Staples in our stapler ride astride a rail inside a channel, and something has to push them forward. Take x rearward from the inside of the channel's front wall and z up from its floor.

- Channel: 13.3 mm wide inside. Dimples 0.9 mm proud at z = 4.1 end the way back, 113.5 mm from the wall.
- Rail: 11.1 mm wide, top at z = 7.85, sides 0.76 mm thick with lower edges at z = 1.4. For the first 28.3 mm the sides reach the floor.
- Staples: 0.45 mm wire, legs centred 6.175 mm each side.
- Lid: its side edges, 5.8 to 6.5 mm off centre, stay at z = 8.6.
- Spring: hooks on at z = 11.8, 64.3 mm from the wall with the part fully forward, and pulls forward with 1.5 to 4.8 N. With the lid up it pulls upward with up to 5 N.

The part must push the last staple. When the channel is empty, a 0.46 mm blade coming down the wall must push it aside. 300,000 a year.

Pushing on the legs, not the crown, keeps the strip square, so the part is a saddle over the rail with its side walls in line with the legs. It is bent from 0.61 mm DC01 in a progressive die and nickel plated.

The saddle is 52 mm long, which keeps it from tipping, with 0.2 mm a side over the rail. Lips along the rear 24 mm turn in under the rail's edges, so the upward pull cannot lift it off. The same lips meet the deeper part of the rail and stop the front edge 0.27 mm from the wall, where it still presses the last staple.

The top of the front edge slopes back 0.6 mm over 1.5 mm of height, so the blade wedges the part rearward.

A 12 mm tail ends in an upturned eye for the spring. Pulled upward it bends, so it widens from 3.8 to 8.5 mm: 5 N × 12 mm on 8.5 x 0.61 mm is about 114 MPa, which DC01 bears.

The model, in FreeCAD:

```python
"""Follower.

Drawn from the stapler's pivot, with x forward and z up: the inside of the
channel's front wall is at x = 125.69, and its floor at z = -4.59.
"""

import math

import FreeCAD as App
import Part
from FreeCAD import Vector

STAPLE_LEG = 8
STAPLE_WIRE = 0.45
STAPLE_PITCH = 0.55
MAG_T = 0.91
FOLLOWER_T = 0.61
EAR_R = 5.5
MAG_NOSE = 126.6
MAG_FLOOR = MAG_T - EAR_R
WALL_X = MAG_NOSE - MAG_T
RAIL_W = 11.1
RAIL_TOP = MAG_FLOOR + 0.3 + STAPLE_LEG - STAPLE_WIRE
FOLLOWER_L, FOLLOWER_R, TAIL_L, GUIDE_L, GUIDE_Y = 52, 0.45, 12, 24, 4.2
FOLLOWER_X1, FOLLOWER_Y = WALL_X - STAPLE_PITCH / 2, RAIL_W / 2 + 0.2 + FOLLOWER_T  # it pins the last staple to the front wall
FOLLOWER_X0, FOLLOWER_TOP, FOLLOWER_LOW = FOLLOWER_X1 - FOLLOWER_L, RAIL_TOP + 0.05 + FOLLOWER_T, MAG_FLOOR + 0.5
TAIL_ROOT, TAIL_R = 8.5, 1  # the tail widens toward its root: with the cover upright, the feed spring pulls across it
BROW_L, BROW_H = 0.6, 1.5  # slope by which the blade pushes it back when the magazine is empty
HOOK_W = 3.8
HOOK_EYE = 1.4
FEED_Z = 7.2
FEED_X0 = FOLLOWER_X0 - TAIL_L
SIDES = (1, -1)


def rounded_bar(half, top, r, x0, x1, depth):
    """A bar along x, with its two long top edges rounded."""
    bar = Part.makeBox(x1 - x0, 2 * half, depth, Vector(x0, -half, top - depth))
    edges = [
        e for e in bar.Edges
        if e.CenterOfMass.z > top - 0.001 and abs(e.CenterOfMass.y) > half - 0.001
    ]
    return bar.makeFillet(r, edges)


def channel(half, web, t, r, x0, x1, depth=40):
    """A bent channel along x: the web's outside at z = web, the walls downward."""
    outer = rounded_bar(half, web, r + t, x0, x1, depth)
    inner = rounded_bar(half - t, web - t, r, x0, x1, depth)
    return outer.cut(inner)


def bent(plane, corner, end, t, r, width):
    """A strip of thickness t bent square around the inside corner, with inside radius r.

    One leg runs along the plane's x to end[0], the other along its y to end[1].
    """
    (cx, cy), (x, y) = corner, end
    dx, dy = math.copysign(1, x - cx), math.copysign(1, y - cy)

    def point(px, py):
        return Vector(px, py, -width / 2)

    def middle(radius):
        d = r - radius * math.sqrt(0.5)
        return point(cx + dx * d, cy + dy * d)

    p = [
        point(x, cy),
        point(cx + dx * r, cy),
        point(cx, cy + dy * r),
        point(cx, y),
        point(cx - dx * t, y),
        point(cx - dx * t, cy + dy * r),
        point(cx + dx * r, cy - dy * t),
        point(x, cy - dy * t),
    ]
    curves = [
        Part.LineSegment(p[0], p[1]),
        Part.Arc(p[1], middle(r), p[2]),
        Part.LineSegment(p[2], p[3]),
        Part.LineSegment(p[3], p[4]),
        Part.LineSegment(p[4], p[5]),
        Part.Arc(p[5], middle(r + t), p[6]),
        Part.LineSegment(p[6], p[7]),
        Part.LineSegment(p[7], p[0]),
    ]
    strip = Part.Face(Part.Wire([c.toShape() for c in curves])).extrude(Vector(0, 0, width))
    strip.Placement = plane
    return strip


t = FOLLOWER_T
wall_low, step = FOLLOWER_LOW + 2 * t + FOLLOWER_R, FOLLOWER_X0 + GUIDE_L + 2
wall_top, back = FOLLOWER_TOP - t - FOLLOWER_R, FOLLOWER_X1 - BROW_L
brow = [(FOLLOWER_X1, wall_top - BROW_H), (back, wall_top), (back, FOLLOWER_TOP)]

outline = [
    (FOLLOWER_X0, wall_low), (step, wall_low), (step + 2, FOLLOWER_LOW),
    (FOLLOWER_X1, FOLLOWER_LOW), *brow, (FOLLOWER_X0, FOLLOWER_TOP),
]
side = Part.Face(Part.makePolygon(
    [Vector(x, -FOLLOWER_Y, z) for x, z in outline + outline[:1]]
)).extrude(Vector(0, 2 * FOLLOWER_Y, 0))
follower = channel(FOLLOWER_Y, FOLLOWER_TOP, t, FOLLOWER_R, FOLLOWER_X0, FOLLOWER_X1).common(side)

across = App.Placement(Vector(FOLLOWER_X0 + GUIDE_L / 2, 0, 0), App.Rotation(Vector(1, 1, 1), 120))
lips = [  # lips run under the rail's edges
    bent(
        across,
        (s * (FOLLOWER_Y - t), FOLLOWER_LOW + t), (s * GUIDE_Y, wall_low), t, FOLLOWER_R, GUIDE_L,
    )
    for s in SIDES
]

upright = App.Placement(Vector(0, 0, 0), App.Rotation(Vector(1, 0, 0), 90))
hook = bent(upright, (FEED_X0, FOLLOWER_TOP), (FOLLOWER_X0 + 1, FEED_Z), t, FOLLOWER_R, HOOK_W)

root, edge, neck = (FOLLOWER_X0, TAIL_ROOT / 2), FOLLOWER_Y - t - FOLLOWER_R, FEED_X0 + 2 * t
half_tail = [(step, edge), (FOLLOWER_X0, edge), root, (neck, HOOK_W / 2)]
outline = half_tail + [(x, -y) for x, y in reversed(half_tail)]
tail = Part.Face(Part.makePolygon(
    [Vector(x, y, FOLLOWER_TOP - t) for x, y in outline + outline[:1]]
)).extrude(Vector(0, 0, t))
tail = tail.makeFillet(TAIL_R, [
    e for e in tail.Edges
    if abs(e.CenterOfMass.x - root[0]) < 0.1 and abs(abs(e.CenterOfMass.y) - root[1]) < 0.1
])

# the tongue ends in an eye for the feed spring's hook
eye_x, eye_r = FEED_X0 - t, HOOK_W / 2
left, right = Vector(eye_x, -eye_r, FEED_Z), Vector(eye_x, eye_r, FEED_Z)
eye = Part.Face(Part.Wire([
    Part.Arc(left, Vector(eye_x, 0, FEED_Z + eye_r), right).toShape(),
    Part.LineSegment(right, left).toShape(),
])).extrude(Vector(t, 0, 0))
hole = Part.makeCylinder(HOOK_EYE / 2, t, Vector(eye_x, 0, FEED_Z), Vector(1, 0, 0))
follower = follower.multiFuse(lips + [hook, tail, eye]).removeSplitter().cut(hole)

result = follower.removeSplitter()
Part.show(result)
```
